A clamp for flask necks has a fixed fork and a hinged finger. This screw must both close and open it, since there is no spring, and stay where it is left.

It runs through two swivelling steel barrels, one in the fork and one in the finger. Each is 9.9 mm thick along the screw and will be tapped to suit you, up to M6. Their axes are 15.8 mm apart with the clamp shut and 41.9 mm with it open. The screw goes in from above, through the fork's barrel first. The eye round that barrel reaches 7 mm above the barrel's axis, and the knob must stay clear of it.

The plastic knob on top is 15.5 mm deep with a 12 mm hub. Users apply at most 0.3 N·m and should need no more than 16 turns from shut to open. It gets wiped with water and 70% ethanol. Make 20,000 a year.

The barrels travel 26.1 mm, which a single M4 thread would take 37 turns to cover. Two threads of opposite hand add up: left-hand M6 above and right-hand M4 below give 1.7 mm a turn, so about 15 turns do it. Clockwise closes. Both threads lock themselves, and the M4 end slips through the M6 barrel on assembly.

The M6 part is 32.5 mm long and the M4 part 24 mm. Shut, the step between them lies in the 5.9 mm gap between the barrels. Open, the knob is 0.2 mm clear of the eye, and the tip still passes the lower barrel by about 2.5 mm, so the whole thread holds.

No head rubs, so only the threads resist the knob. At a friction of 0.15 each newton of pull takes 0.62 N·mm in the M6 and 0.42 N·mm in the M4. At 0.3 N·m the pull is 300 / (0.62 + 0.42) ≈ 290 N, only 290 / 8.78 ≈ 33 MPa in the M4. C10C steel is enough: headed, rolled and nickel plated.

The top 13 mm is knurled at 5.5 mm for moulding the knob on, with 2.5 mm of plastic over its end.

The part in build123d (millimetres):

```python
"""Adjusting screw. Left-hand M6 under the knob's face at z = 0, then right-hand M4."""

from build123d import *

UP = (Align.CENTER, Align.CENTER, Align.MIN)
DOWN = (Align.CENTER, Align.CENTER, Align.MAX)
screw_d = 6
knurl_d = 5.5
tee_depth = 13
bolt_d = 4
adjuster_thin = 24
adjuster_len = 56.5


def knurled_end(depth):
    """What a knob is moulded over, up from the knob's face."""
    with BuildPart() as p:
        Cylinder(knurl_d / 2, depth, align=UP)
    return p.part


with BuildPart() as p:
    Cylinder(screw_d / 2, adjuster_len - adjuster_thin, align=DOWN)
    chamfer(p.edges().sort_by(Axis.Z)[0], (screw_d - bolt_d) / 2 - 0.1)
    Cylinder(bolt_d / 2, adjuster_len, align=DOWN)
    chamfer(p.edges().sort_by(Axis.Z)[0], 0.5)
    add(knurled_end(tee_depth))

result = p.part
```
